This is the driven side of a robot's forked lower arm, between shoulder and elbow. Datums are the shoulder axis and the arm's middle plane. The shoulder reducer's output face is 90 mm from that plane: 80 mm across, ten M6 threads on a 64 mm circle, standing 6 mm out of a 112 mm housing. The elbow reducer's, 345 mm higher, is 62 mm across with eight M5 on a 50 mm circle, in a 92 mm housing. The opposite half is met at the middle plane, between the joints. The shoulder barrel fills a radius of 63 mm out to 74 mm from the plane; the elbow ends there too, and sweeps 116 mm within 25 mm of the plane. Both have a zero notch, 3 mm wide and 2 mm deep, in the end that faces this part: one starts 59.5 mm behind the shoulder axis, the other 50 mm above the elbow's. With the axis at zero, one key must enter that notch and its match in this part. Peak torques are 233 and 96 N m. A cover closes the outside, coolant splashes, and 3,000 are made yearly.

At 3,000 a year a gravity die pays, and A356 keeps the arm light. The piece is a dished cheek, open to the outside, with a hollow web that runs in to the middle plane. Every surface draws out one way or the other, so the die needs no core.

Walls are 5 mm and more, and the cheek's floor is 6.5 mm, but 5 mm in a narrow ring round each hub, where the inner face is milled. If the two side walls at the waist, 5 mm thick, 24.5 mm high and 89 mm apart, carried the whole shoulder peak, the stress would be 233,000 / (89 × 122.5) = 21 N/mm².

Each hub has a pocket for the reducer's housing, a bored pilot for its output and an 8 mm floor under the screws. At 233 N m each M6 screw carries 233 / (10 × 0.032) = 0.73 kN, well within its friction.

The web ends in a 10 mm floor with six M6 holes and two 6 mm dowel holes, which line up the two halves. A 14 mm port in each hub reaches the reducer's oil plug. Twelve M4 threads in the rim take the cover.

The part in build123d (millimetres):

```python
"""Lower arm drive half.

The origin is on the shoulder axis, in the arm's middle plane: X points to the arm's rear, Y outward and Z to the elbow.
"""

import math
from functools import cache
from typing import NamedTuple
from build123d import *

LOWER_ARM = 345
STOCK = 1.5  # on cast faces that are machined
DRAFT = 2
LEAD = 0.5  # lead-in chamfer of seats and shafts
PITCH = {2.5: 0.45, 3: 0.5, 4: 0.7, 5: 0.8, 6: 1, 8: 1.25, 10: 1.5, 12: 1.75, 16: 2}
TAP_DRILL = {2.5: 2.05, 3: 2.5, 4: 3.3, 5: 4.2, 6: 5, 8: 6.8, 10: 8.5, 12: 10.2, 16: 14}
CLEAR = {2.5: 2.9, 3: 3.4, 4: 4.5, 5: 5.5, 6: 6.6, 8: 9, 10: 11}
ZERO_MARK = (3, 2, 10)  # width, depth and length of the notches on both sides of a seam, which one key enters when the axis is at zero
X, Y, Z = Vector(1, 0, 0), Vector(0, 1, 0), Vector(0, 0, 1)


class Holes(NamedTuple):
    """Like holes: their mouths, the way out of the metal, and the kind: drill, tap, ream, flat (a counterbore), seat (a bored fit) or recess."""

    mouths: list
    out: Vector
    d: float
    depth: float
    kind: str = "drill"
    through: bool = False


class Notch(NamedTuple):
    """A zero mark: where it starts on a face, the way out of that face, and the way to the rim."""

    start: Vector
    out: Vector
    along: Vector


class Reducer(NamedTuple):
    """Strain wave unit: outside, seat to output face, its own bolt circle, output and its bolt circle, spigot, input shaft or bore, and catalogue size."""

    outside: float
    length: float
    circle: float
    screw: float
    screws: int
    output: float
    out_circle: float
    out_screw: float
    out_screws: int
    spigot: float
    spigot_length: float
    shaft: float
    size: int


def bolt_circle(centre, axis, d, count, start=0):
    u, v = (Y, Z) if abs(axis.X) else (X, Z) if abs(axis.Y) else (X, Y)
    turns = [math.radians(start + 360 * k / count) for k in range(count)]
    return [Vector(centre) + (u * math.cos(t) + v * math.sin(t)) * (d / 2) for t in turns]


def polar(radius, angle):
    return radius * math.cos(math.radians(angle)), radius * math.sin(math.radians(angle))


SHOULDER_GEAR = Reducer(112, 40, 102, 4, 12, 80, 64, 6, 10, 70, 4, 14, 32)  # flat cup type
ELBOW_GEAR = Reducer(92, 36, 82, 4, 8, 62, 50, 5, 8, 50, 4, 14, 20)
GEAR_NOSE = 6  # a cup unit's output stands this far out of its housing
OUTPUT_FACE = 90  # the shoulder's and the elbow's reducers meet the lower arm this far from its middle
SHOULDER_BEARING, ELBOW_BEARING = (80, 100, 10), (65, 85, 10)  # 6816 and 6813
SHOULDER_MARK = 59.5
ELBOW_MARK = 50
CHEEK_IN = 75
CHEEK_RIM = 98
CHEEK_WALL = 5
SHOULDER_CHEEK, ELBOW_CHEEK, WAIST, WAIST_AT, WAIST_CURVE = 64, 53, 47, 215, 900
CHEEK = [(0, 0, SHOULDER_CHEEK), (WAIST + WAIST_CURVE, WAIST_AT, -WAIST_CURVE), (0, LOWER_ARM, ELBOW_CHEEK), (-WAIST - WAIST_CURVE, WAIST_AT, -WAIST_CURVE)]
WEB = [(-STOCK, 34, 127, 223), (14, 34.6, 126.2, 224.5), (29, 35.3, 125, 227), (43, 36.2, 123, 232), (55, 37.4, 119.5, 240), (65, 38.8, 113, 251), (72, 40.3, 102, 264), (76, 42, 88, 278)]  # y, half depth, from, to
WEB_CORNER, WEB_FLOOR = 16, 10
ARM_SCREWS = [polar(56, -55), polar(56, 10), (42, 135), (41, 235), (polar(45, -10)[0], LOWER_ARM + polar(45, -10)[1]), (polar(45, 55)[0], LOWER_ARM + polar(45, 55)[1])]
ARM_COVER_TAPS = Holes([Vector(side * x, CHEEK_RIM, z) for x, z in ARM_SCREWS for side in (-1, 1)], Y, 4, 7, "tap")
WEB_SCREWS = [Vector(x, 0, z) for x in (-17, 17) for z in (144, 175, 206)]
WEB_HOLES = Holes(WEB_SCREWS, -Y, CLEAR[6], WEB_FLOOR, through=True)
WEB_FACES = Holes([m + Y * (WEB_FLOOR + 1) for m in WEB_SCREWS], Y, 12, 2, "flat")
WEB_DOWELS = Holes([Vector(0, 0, z) for z in (140, 210)], -Y, 6, WEB_FLOOR, "ream", True)
HUBS = [(0, SHOULDER_GEAR, SHOULDER_BEARING), (LOWER_ARM, ELBOW_GEAR, ELBOW_BEARING)]
HUB_RECESSES = [Holes([Vector(0, CHEEK_IN, z)], -Y, gear.outside + 2, OUTPUT_FACE - GEAR_NOSE + 1 - CHEEK_IN, "recess") for z, gear, _ in HUBS]
HUB_PILOTS = [Holes([Vector(0, OUTPUT_FACE - GEAR_NOSE + 1, z)], -Y, gear.output, GEAR_NOSE - 1, "seat") for z, gear, _ in HUBS]
HUB_HOLES = [Holes(bolt_circle((0, CHEEK_RIM, z), Y, gear.out_circle, gear.out_screws), Y, CLEAR[gear.out_screw], CHEEK_RIM - OUTPUT_FACE, through=True) for z, gear, _ in HUBS]
HUB_WEBS = [(53, 37), (44.5, 311)]  # where each hub's pad runs into the rim
HUB_PORTS = Holes([Vector(0, CHEEK_RIM, z) for z, *_ in HUBS], Y, 14, CHEEK_RIM - OUTPUT_FACE, through=True)  # for the oil plugs
ARM_ZEROS = [Notch(Vector(SHOULDER_MARK, CHEEK_IN, 0), -Y, X), Notch(Vector(0, CHEEK_IN, LOWER_ARM + ELBOW_MARK), -Y, Z)]


def facing(origin, out, x_dir=None):
    """The plane at origin whose normal is out."""
    return Plane(origin, x_dir=x_dir or (Y if abs(Vector(out).X) > 0.9 else X), z_dir=out)


def turned(profile, origin=(0, 0, 0), axis=Z):
    """A solid of revolution from (radius, height) points."""
    return Solid.revolve(Face(Wire.make_polygon([(r, 0, z) for r, z in profile])), 360, Axis.Z).moved(facing(origin, axis).location)


def rod(origin, axis, d, length, draft=0):
    """A cylinder that narrows by draft along its axis."""
    return turned([(0, 0), (d / 2, 0), (d / 2 - length * math.tan(math.radians(draft)), length), (0, length)], origin, axis)


def brick(x, y, z):
    return Solid.make_box(x[1] - x[0], y[1] - y[0], z[1] - z[0], Plane((x[0], y[0], z[0])))


def contour(circles, inset=0):
    """The face whose outline runs anticlockwise round circles (u, v, radius); a negative radius is a hollow curve."""
    rounds = [(Vector(u, v), r - inset) for u, v, r in circles]
    ways = [math.atan2((b - a).Y, (b - a).X) - math.acos((p - q) / (b - a).length) for (a, p), (b, q) in zip(rounds, rounds[1:] + rounds[:1])]
    edges = []
    for k, (centre, r) in enumerate(rounds):
        sweep = (ways[k] - ways[k - 1]) % math.tau - (r < 0) * math.tau
        arc = [centre + Vector(math.cos(t), math.sin(t)) * r for t in (ways[k - 1], ways[k - 1] + sweep / 2, ways[k])]
        after, radius = rounds[(k + 1) % len(rounds)]
        edges += [Edge.make_three_point_arc(*arc), Edge.make_line(arc[2], after + Vector(math.cos(ways[k]), math.sin(ways[k])) * radius)]
    return Face(Wire(edges))


def oblong(u0, u1, v0, v1, r):
    """The circles of a rectangle with round corners."""
    return [(u0 + r, v0 + r, r), (u1 - r, v0 + r, r), (u1 - r, v1 - r, r), (u0 + r, v1 - r, r)]


def drafted(face, plane, length, draft=DRAFT, edge=0):
    """The face raised from the plane with draft, its far edge rounded."""
    solid = Solid.extrude(face, (0, 0, length))
    if draft:
        solid = solid.draft([f for f in solid.faces() if abs(f.normal_at().Z) < 0.5], Plane.XY, draft)
    if edge:
        solid = solid.fillet(edge, solid.faces().sort_by(Axis.Z)[-1].edges())
    return solid.moved(plane.location)


def sideways(circles, start, end, draft=DRAFT, edge=0, inset=0):
    """A contour in X and Z, raised along Y from start to end."""
    way = 1 if end > start else -1
    solid = drafted(contour(circles, inset), Plane.XZ.offset(start * way), abs(end - start), draft, edge)
    return solid.mirror(Plane.XZ) if way > 0 else solid


def drill_depth(holes):
    """How deep the full diameter of the drill goes."""
    return holes.depth + (3 * PITCH[holes.d] if holes.kind == "tap" and not holes.through else 0)


def cutters(*patterns):
    """What the tools take out for these holes."""
    solids = []
    for h in patterns:
        r, deep = h.d / 2, drill_depth(h) + 2 * h.through
        if h.kind == "seat":
            profile = [(r + LEAD, 0), (r, -LEAD), (r, -deep), (0, -deep)]
        elif h.through or h.kind in ("flat", "recess"):
            profile = [(r, 0), (r, -deep), (0, -deep)]
        elif h.kind == "tap":
            core = TAP_DRILL[h.d] / 2
            profile = [(r, 0), (r, -h.depth), (core, -h.depth), (core, -deep), (0, -deep - 0.36 * core)]
        else:
            profile = [(r, 0), (r, -deep), (0, -deep - 0.36 * r)]
        solids += [turned([(0, 0), *profile], mouth, h.out) for mouth in h.mouths]
    return solids


def notch_cutter(notch):
    width, depth, length = ZERO_MARK
    slot = contour([(0, 0, width / 2), (length, 0, width / 2)])
    return drafted(slot, facing(notch.start - notch.out * depth, notch.out, notch.along), depth, 0)


def web(rows, inset=0):
    return Solid.make_loft([(Plane.XZ.offset(-y) * contour(oblong(-half, half, low, high, WEB_CORNER + half - WEB[0][1]), inset)).outer_wire() for y, half, low, high in rows])


def cheek(inner):
    return sideways(CHEEK, CHEEK_RIM + STOCK, inner, edge=3) + web(WEB)


def cheek_dish(circles, inset):
    """The hollow side of a cheek, which runs on into the web; bosses stand in it for the cover's screws."""
    top, floor = CHEEK_RIM + STOCK, CHEEK_IN + CHEEK_WALL
    rows = [(WEB_FLOOR, 34.4, 126.5, 224), (28, 35.2, 125, 227), (46, 36.4, 122.5, 233), (64, 38.3, 117, 245), (floor + 1, 41, 104, 261)]
    with BuildPart() as dish:
        add(sideways(circles, top, floor, 3, 2, inset))
        add(web(rows, CHEEK_WALL + 0.5))
        add([rod(m - Y * 22, Y, 13, 26, 3) for m in ARM_COVER_TAPS.mouths], mode=Mode.SUBTRACT)
    return dish.part


@cache
def drive_half_outside():
    with BuildPart() as half:
        add(cheek(CHEEK_IN - STOCK))
        for recess, pilot in zip(HUB_RECESSES, HUB_PILOTS):
            add(rod(recess.mouths[0] - Y * 2, Y, recess.d - 2 * STOCK, recess.depth + 2 - STOCK, 3), mode=Mode.SUBTRACT)
            add(rod(pilot.mouths[0] - Y * 2, Y, pilot.d - 2 * STOCK, pilot.depth + 2 - STOCK, 3), mode=Mode.SUBTRACT)
    return half.part


@cache
def drive_half_room():
    with BuildPart() as room:
        add(cheek_dish(CHEEK, CHEEK_WALL))
        for recess, (x, z) in zip(HUB_RECESSES, HUB_WEBS):
            add(rod(recess.mouths[0], Y, recess.d + 16, 30, 3), mode=Mode.SUBTRACT)
            for side in (-1, 1):
                add(rod((side * x, CHEEK_IN, z), Y, 16, 30, 3), mode=Mode.SUBTRACT)
    return room.part


with BuildPart() as half:
    add(drive_half_outside())
    add(drive_half_room(), mode=Mode.SUBTRACT)
    add(brick((-99, 99), (0, CHEEK_RIM), (-99, LOWER_ARM + 99)), mode=Mode.INTERSECT)
    add([rod(r.mouths[0], -Y, r.d + 26, STOCK + 0.5) for r in HUB_RECESSES], mode=Mode.SUBTRACT)
    add(cutters(*HUB_RECESSES, *HUB_PILOTS, *HUB_HOLES), mode=Mode.SUBTRACT)
    add(cutters(WEB_FACES, WEB_HOLES, WEB_DOWELS, ARM_COVER_TAPS, HUB_PORTS), mode=Mode.SUBTRACT)
    add([notch_cutter(notch) for notch in ARM_ZEROS], mode=Mode.SUBTRACT)

result = half.part
```
